For a racing simulator's pedal box we need the foot plate of the pedals: three alike per machine, 90 a year.

Datum is the pedal's pivot axis. Two 3 mm steel cheeks swing on it, 37.5 mm apart over their outer faces. Their rear edges are straight, lie 19 mm behind the pivot and run from 14 mm below it to 160 mm above. Your part joins the cheeks along those edges and takes the driver's shoe.

Up to about 30 mm above the pivot, fixed walls stand 38.5 mm apart around the pedal. Higher up there is free space, with the next pedal 135 mm away. The brake gets 1,000 N, centred 146 mm up. Shoes bring grit and damp, and bare edges must not cut anyone.

One flat plate can be both the foot pad and the web that makes a box of the two cheeks. It is laser cut from 3 mm S235 and welded to them; without a fold there is no bend to set up.

Down between the fixed walls it is 37.5 mm wide, flush with the cheeks, which leaves 0.5 mm each side. A weld bead on the outside would use that up, so down there the seams are welded from inside. From 116 mm up it widens to 44 mm for the shoe. It runs from 14 mm below the pivot to 168 mm above, so the cheeks back it almost to the top.

Between the cheeks the free span is only 31.5 mm. The plate ends 22 mm above the middle of the load, so a shoe loads 44 mm of height: 1,000 N × 31.5/8 = 3.9 N m bends a 44 × 3 mm strip, less the 7 mm hole in its middle, to 71 MPa. S235 yields at 235 MPa.

The pad has five 7 mm holes and rounded corners. The plate is tumbled to take off the sharp edges, and zinc plated after welding against damp.

The model, in FreeCAD:

```python
"""Pedal."""

import FreeCAD as App
import Part
from FreeCAD import Vector

PEDAL_W = 37.5
PEDAL_T = 3
PEDAL_WEB = (19, -14, 116)


def grid(xs, ys):
    return [(x, y) for x in xs for y in ys]


def mirrored(half):
    """A whole outline from its half at +x."""
    return [*half, *((-p[0], *p[1:]) for p in reversed(half))]


def wall(t, outline, holes=()):
    """A flat wall, t thick, on the XY plane's upper side. A corner is (x, y) or (x, y, radius); holes are (diameter, centres)."""
    points = [Vector(p[0], p[1], 0) for p in outline]
    solid = Part.Face(Part.makePolygon(points + points[:1])).extrude(Vector(0, 0, t))
    for x, y, r in (p for p in outline if len(p) > 2):
        middle = Vector(x, y, t / 2)
        solid = solid.makeFillet(r, [e for e in solid.Edges if e.CenterOfMass.distanceToPoint(middle) < 0.01])
    for d, centres in holes:
        solid = solid.cut([Part.makeCylinder(d / 2, t + 2, Vector(x, y, -1)) for x, y in centres])
    return solid


def make_pedal():
    """The pad, with the web that is welded to its two cheeks.

    x runs across the pedal, y up from the pivot's height. The face at z = 0 lies on the cheeks' edges, 19 behind the pivot.
    """
    low, high = PEDAL_WEB[1:]
    return wall(PEDAL_T, mirrored([(PEDAL_W / 2, low), (PEDAL_W / 2, high), (22, 124, 3), (22, 168, 5)]), holes=[(7, [*grid((-11, 11), (135, 157)), (0, 146)])])


result = make_pedal()
Part.show(result)
```
